Design the piston rod of a locking gas spring; a release pin 3 mm thick runs through it.

From the piston end:
- The piston takes 12.8 mm of M10x1 thread.
- A 4 mm valve stem enters 7.3 mm deep and needs guiding. An O-ring 4 x 1.5 seals it at the mouth, held in by a flat bush face with a 5.3 mm hole.
- A U-cup for a 10 mm rod and a 10 mm lined bush run on the rod between 15.3 and 81.1 mm.
- A thin M10x1 nut sits at 86.1 to 91.1 mm, and the release head screws on beyond it.
- The end face, at 102.5 mm, stops the hand lever.

Worst loads are 4.6 kN in tension and 1.2 kN in push. The oil stands at up to 165 bar, dust settles on the exposed part, and it must last 20,000 strokes.

Seal life in dust calls for a hard, smooth surface: C45, ground to 9.96 mm and hard chromed to 10 f7, about 9.98 mm, so that it runs freely in the 10 mm bush. Thick drawn tube as stock avoids drilling a 3.3 mm hole 102.5 mm deep.

The threads cover 14.5 mm at the piston end and 18 mm at the head end. Both stop short of the length that the seal and bush touch, so neither runs on a thread. The ends have 0.6 mm chamfers.

At the piston end a gland 6.5 mm wide and 2 mm deep squeezes the O-ring 17%, with a short taper to lead it in. Behind it the bore is 4.1 mm to a depth of 8 mm and guides the stem. Both are cut in one chucking, so that they run true to each other.

Where the rod leaves the piston, the thread's root of about 8.8 mm less the bore gives 52 mm²: 4,600 / 52 = 88 MPa.

The part in CadQuery (millimetres):

```python
"""Rod."""

import cadquery as cq

STEM_D = 4
STEM_CORD = 1.5
STEM_BORE = 4.1
STEM_BORE_L = 8
STEM_GLAND = 6.5
GLAND_L = 2
GLAND_LEAD = 0.4
PIN_BORE = 3.3
THREAD_CHAMFER = 0.6
ROD_D = 9.96  # 10 f7 with its chrome
ROD_L = 102.5

gland_lead = cq.Solid.makeCone(STEM_D / 2 + STEM_CORD, STEM_GLAND / 2, GLAND_LEAD)

result = (
    cq.Workplane("XY")
    .circle(ROD_D / 2)
    .extrude(ROD_L)
    .edges("%CIRCLE")
    .chamfer(THREAD_CHAMFER)
    .faces("<Z")
    .workplane(origin=(0, 0, 0))
    .cboreHole(PIN_BORE, STEM_BORE, STEM_BORE_L)
    .faces("<Z")
    .workplane(origin=(0, 0, 0))
    .hole(STEM_GLAND, GLAND_L)
    .cut(gland_lead)
)
```
